- Guides a coil spring that presses a cart's wheel arm down, and carries the rubber buffers that end the arm's travel.
- Datum: top of the base plate on the post's axis; heights go up from it.
- Base plate: 6 mm thick, 5.5 mm hole.
- Arm: 12 mm thick, between 30.5 and 42.5 mm when level. Its 13 mm hole is 0.5 mm off the axis, on the side away from the arm's pivot. The pivot is 185 mm from the axis, at a height of 12 mm. The arm swings 3.5° each way about it, which moves the hole 11 mm up and down.
- Spring: 20 mm outside, 16 mm inside. It stands on the arm and ends at 86.5 mm under a 3 mm cap with a 4.5 mm hole.
- Lower buffer: 20 mm across, 7.7 mm bore, 6 mm high, top at 19.5 mm.
- Upper buffer: 15 mm across, 7.7 mm bore, 33 mm long, directly under the cap.
- Greatest upward pull at the cap: 250 N.
- Dusty indoor floor; 120 needed yearly.

Every surface is round about one axis, so the post is turned from free-cutting steel bar and tapped at both ends.

The stem is 8 mm thick. The buffers' 7.7 mm bores grip it, and it keeps 2 mm from the arm's hole on the tighter side while the arm is level. The swing shifts and tilts the hole, which leaves 0.8 mm at the top of the travel and 0.5 mm at the bottom. The stem ends at 86.5 mm, level with the spring's top, where an M4 thread holds the cap.

The foot is 20 mm across and 13.5 mm high. That puts the top of the 6 mm lower buffer at 19.5 mm and supports its full width. The same foot gives the post a broad seat on the base plate, held by an M5 screw from below in a thread 7 mm deep.

The weakest part of the stem is around the M4 thread: 250 N over 38 mm² is 7 MPa.

CAD program (CadQuery, mm):

```python
"""Spring post. Guides the spring and carries both buffers"""

import cadquery as cq

SKIRT_Z = 20
PLATE_T = 6
BASE_TOP = SKIRT_Z + PLATE_T
WHEEL_D = 125
AXLE_Z = WHEEL_D / 2
TAIL_T = 12
SPRING_D = 20
SPRING_FITTED = 44
SPRING_Z = AXLE_Z + TAIL_T / 2
GUIDE_D = 8
GUIDE_FOOT = 13.5
GUIDE_H = SPRING_Z + SPRING_FITTED - BASE_TOP
PITCH = {3: 0.5, 4: 0.7, 5: 0.8, 6: 1, 8: 1.25, 10: 1.5, 12: 1.75}


def drilled(body, d, depth, face):
    return body.faces(face).workplane(origin=(0, 0, 0)).hole(d, depth)


def tapped(body, m, depth, face):
    """Blind threads; the tap drill goes three pitches deeper."""
    body = drilled(body, m, depth, face)
    return drilled(body, round(m - PITCH[m] + 0.01, 1), depth + 3 * PITCH[m], face)


def turned(profile):
    """Revolves (diameter, z) corners about z."""
    return (
        cq.Workplane("XZ")
        .polyline([(d / 2, z) for d, z in profile])
        .close()
        .revolve(360, (0, 0, 0), (0, 1, 0))
    )


def solid_of(profile):
    return [(0, profile[0][1]), *profile, (0, profile[-1][1])]


GUIDE_PROFILE = [(GUIDE_D - 1, GUIDE_H), (GUIDE_D, GUIDE_H - 0.5), (GUIDE_D, GUIDE_FOOT), (SPRING_D, GUIDE_FOOT), (SPRING_D, 0)]

post = turned(solid_of(GUIDE_PROFILE))
post = tapped(post, 5, 7, "<Z")
post = tapped(post, 4, 9, ">Z")

result = post
```
